The face of a small drone camera needs a dark, glossy panel round its lens, set in a plated frame that opens 15.4 x 12.4 mm with 2.8 mm corners and stands 1.1 mm above the seat. From the lens axis and that seat, a lens barrel 5.4 mm across rises 0.3 mm, its wide view must stay free, and a pocket 0.6 mm deep and 1.6 mm wide lies in the seat between 6.1 and 8.8 mm to one side. The panel is glued down, carries no load, is wiped by its owner, and is needed 60,000 times a year.

Nothing loads this panel; its surface is what matters. Acrylic takes a high gloss from a polished mould and resists wiping better than polycarbonate.

It measures 15.2 x 12.2 mm with 2.7 mm corners, which leaves 0.1 mm to the frame all round. At 1.0 mm thick it lies 0.1 mm below the frame's edge, so the frame meets a flat surface first.

The lens looks through a hole, not through the plastic, so scratches and glue haze don't reach the picture. The hole is 6.0 mm across at the back, 0.3 mm clear of the barrel. From half the thickness it flares to 8.2 mm at the front. Seen from the centre of the barrel's face, its edge lies 80 degrees off the axis.

The gate is on the back, 6.9 mm from the centre, where the pocket in the seat takes its stub.

The part in build123d (millimetres):

```python
"""Camera window."""

import math
from build123d import *

WINDOW_HALF = 8.7
WINDOW_HIGH = 7.2
WINDOW_R = 3.8
RIM_W = 1.0
WINDOW_T = 1.0
ADD = Mode.ADD
CUT = Mode.SUBTRACT
HERE = Location()


def slope(degrees):
    return math.tan(math.radians(degrees))


def spot(u, v, w, axis="z"):
    """A point of a sketch that lies across that axis, w along it."""
    return {"x": Vector(w, u, v), "y": Vector(u, w, v), "z": Vector(u, v, w)}[axis]


def oblong(u0, u1, v0, v1, r=0):
    return [(u0, v0, r), (u1, v0, r), (u1, v1, r), (u0, v1, r)]


def corners(points):
    return zip(points[-1:] + points[:-1], points, points[1:] + points[:1])


def grown(points, by):
    """The outline moved outward on every side."""
    hand = math.copysign(1, sum(b[0] * c[1] - c[0] * b[1] for _, b, c in corners(points)))
    moved = []
    for a, b, c in corners(points):
        m, n = (Vector(q[1] - p[1], p[0] - q[0]).normalized() * hand for p, q in ((a, b), (b, c)))
        shift = (m + n) * (by / (1 + m.dot(n)))
        radius = max(b[2] + by * math.copysign(1, m.cross(n).Z * hand), 0.2) if b[2:] and b[2] else 0
        moved.append((b[0] + shift.X, b[1] + shift.Y, radius))
    return moved


def sketch(points, w=0.0, axis="z"):
    """A closed outline of lines, with an arc at each corner that has a radius."""
    turns = []
    for a, b, c in corners(points):
        p, radius = spot(*b[:2], w, axis), b[2] if b[2:] else 0
        m, n = ((spot(*q[:2], w, axis) - p).normalized() for q in (a, c))
        half = math.radians(m.get_angle(n)) / 2
        turns.append([p + m * (radius / math.tan(half)), p + (m + n).normalized() * (radius / math.sin(half) - radius),
                      p + n * (radius / math.tan(half))] if radius else [p])
    edges = []
    for _, turn, following in corners(turns):
        edges += [Edge.make_three_point_arc(*turn)] if turn[1:] else []
        edges.append(Edge.make_line(turn[-1], following[0]))
    return Wire(edges)


def feature(solid, mode=ADD, at=HERE, twin=False):
    """Adds or cuts a solid at one place or several; twin adds its mirror image across the YZ plane."""
    placed = [solid.moved(place) for place in (at if isinstance(at, list) else [at])]
    add(placed + [s.mirror(Plane.YZ) for s in placed if twin], mode=mode)


def blend(levels, mode=ADD, axis="z", ruled=True, **where):
    """A loft through outlines, given by their place along the axis."""
    feature(Solid.make_loft([sketch(points, w, axis) for w, points in levels.items()], ruled=ruled), mode, **where)


def pad(points, start, end, draft=0.0, mode=ADD, axis="z", **where):
    """An outline extruded from start to end, narrowing by its draft."""
    if draft:
        blend({start: points, end: grown(points, -abs(end - start) * slope(draft))}, mode, axis, **where)
    else:
        feature(Solid.extrude(Face(sketch(points, start, axis)), spot(0, 0, end - start, axis)), mode, **where)


def turned(profile, mode=ADD, **where):
    """A profile of (radius, z) revolved about z."""
    feature(Solid.revolve(Face(sketch(profile, 0, "y")), 360, Axis.Z), mode, **where)


WINDOW = oblong(-WINDOW_HALF, WINDOW_HALF, -WINDOW_HIGH, WINDOW_HIGH, WINDOW_R)

with BuildPart() as window:
    pad(grown(WINDOW, -RIM_W - 0.1), 0, WINDOW_T)
    turned([(0, 0), (3.0, 0), (3.0, 0.5), (4.1, WINDOW_T), (0, WINDOW_T)], CUT)

result = window.part
```
